On each side of a robot's mast a push button has to stand out far enough to be reached past the screen, and this part carries it. Measured outward from the mast's side face, the screen's edge is at 52.5 mm and the button's top adds 23 mm to its own seat. The mast wall is 3 mm thick with a 20.25 mm hole; a plastic cover round the mast leaves a 31 mm hole on the same axis. The button has an M16 x 1 barrel, threaded for 10 mm and 14.6 mm across down to 18 mm, and its lead must run into the mast. Someone may knock the button sideways with 100 N. Needed: 1,600 a year.

Everything here is round and on one axis, so the part is turned from 6061-T6 bar and black anodised.

A length of 36 mm puts the button's top at 36 + 23 = 59 mm, or 6.5 mm beyond the screen's edge. The body is 30 mm across, which passes the cover's hole with 0.5 mm all round and gives a broad shoulder against the mast.

Behind the shoulder a 9 mm spigot with an M20 x 1 thread goes through the wall. That is 3 mm of wall, 5 mm for a flat panel nut and 1 mm over. A relief groove lets the thread run out before the shoulder, so the shoulder seats fully.

The button screws into 14 mm of M16 x 1, and a 15 mm bore carries its barrel and lead through. The thinnest section is at the relief groove, 18.4 mm outside: 100 N x 59 mm / 341 mm³ = 17 MPa.

The model, in build123d:

```python
"""Button stem. Its shoulder bears on the mast at z = 0: M20 x 1 outside, M16 x 1 inside."""

from build123d import *

ADD = Mode.ADD
TOP = Plane.XY
STEM_D = 30
STEM_L = 36


def outline(points, plane=TOP, r=0):
    """A closed outline whose corners are rounded by r, or by a list of radii."""
    with BuildSketch(plane) as sketch:
        turn = sum(a[0] * b[1] - a[1] * b[0] for a, b in zip(points, [*points[1:], points[0]]))
        Polygon(*(points if turn > 0 else points[::-1]), align=None)
        for point, radius in zip(points, r if isinstance(r, list) else [r] * len(points)):
            if radius:
                fillet(sketch.vertices().sort_by_distance((*point, 0))[0], radius)
    return sketch.sketch


def turned(profile, plane=TOP, r=0, mode=ADD):
    """Revolves (diameter, height) points about the plane's normal."""
    section = Plane(plane.origin, x_dir=plane.x_dir, z_dir=-plane.y_dir)
    revolve(outline([(d / 2, z) for d, z in profile], section, r), Axis(plane.origin, plane.z_dir), mode=mode)


with BuildPart() as stem:
    turned([(15, -9), (18.6, -9), (20, -8.3), (20, -2), (18.4, -2), (18.4, 0), (STEM_D, 0), (STEM_D, STEM_L - 1), (STEM_D - 2, STEM_L), (16, STEM_L), (16, STEM_L - 14), (15, STEM_L - 14)])

result = stem.part
```
